A small servo hangs through a window in a robot car's deck, and this piece carries it by its ears. Taking the centre of the servo's body as datum, the body is 22.6 x 12 mm with a lead folded down one short end that needs up to 1.5 mm, and the ears span 32.2 mm with M2 screws 28 mm apart; the deck has a slot below the ears, 33 x 4.1 mm, for M2 nuts, and three 3.4 mm holes in a row 18 mm to one side, 15 mm apart. The M2 screws are 8 mm long, the ears are 2.5 mm and the nuts 1.6 mm thick, and the servo can twist with 0.16 N m. One goes into each car, so 2,000 a year.

This is a flat piece with a window and holes, so laser-cut acrylic suits it and needs no tool.

The screws set the thickness. Ear, plate and nut must fit under 8 mm, and with 3 mm of plate they add up to 7.1 mm. The nuts lie in the deck's slot, which stops them turning.

The window is 24.1 x 12.5 mm, so the servo passes with its lead folded down. That leaves each ear 4 mm to rest on. There is no room for separate screw holes beside such a window, so a 2.2 mm slot crosses it and its two ends take the screws.

The outline is 40 x 31 mm, enough to reach the row of deck holes. The outer two are 30 mm apart and hold the servo's twist with 0.16 / 0.030 = 5.3 N each.

The part in CadQuery (millimetres):

```python
"""Servo plate.

The origin is the middle of the deck's top face, with +z up; the centre of the servo's body lies at x = -57, y = 0.
"""

import cadquery as cq

M3_CLEAR = 3.4
M2_CLEAR = 2.2
SERVO_X = -57
SERVO_L = 22.6
SERVO_W = 12
SERVO_WINDOW_L = SERVO_L + 1.5  # the body passes with its lead folded down its front
EAR_PITCH = 28
MOUNT_L, MOUNT_Y, MOUNT_T = 40, (-9, 22), 3
MOUNT_HOLES = [(SERVO_X + 15 * k, 18) for k in (-1, 0, 1)]

plate = (
    cq.Workplane("XY", origin=(SERVO_X, sum(MOUNT_Y) / 2, 0))
    .rect(MOUNT_L, MOUNT_Y[1] - MOUNT_Y[0])
    .extrude(MOUNT_T)
    .edges("|Z")
    .fillet(1.5)
)
# SG90 cut-out
window = (
    cq.Workplane("XY", origin=(SERVO_X, 0, 0))
    .rect(SERVO_WINDOW_L, SERVO_W + 0.5)
    .extrude(MOUNT_T)
    .edges("|Z")
    .fillet(0.5)
)
# the ears' screw holes open into it
ears = (
    cq.Workplane("XY", origin=(SERVO_X, 0, 0))
    .slot2D(EAR_PITCH + M2_CLEAR, M2_CLEAR)
    .extrude(MOUNT_T)
)
holes = cq.Workplane("XY").pushPoints(MOUNT_HOLES).circle(M3_CLEAR / 2).extrude(MOUNT_T)

result = plate.cut(window).cut(ears).cut(holes)
```
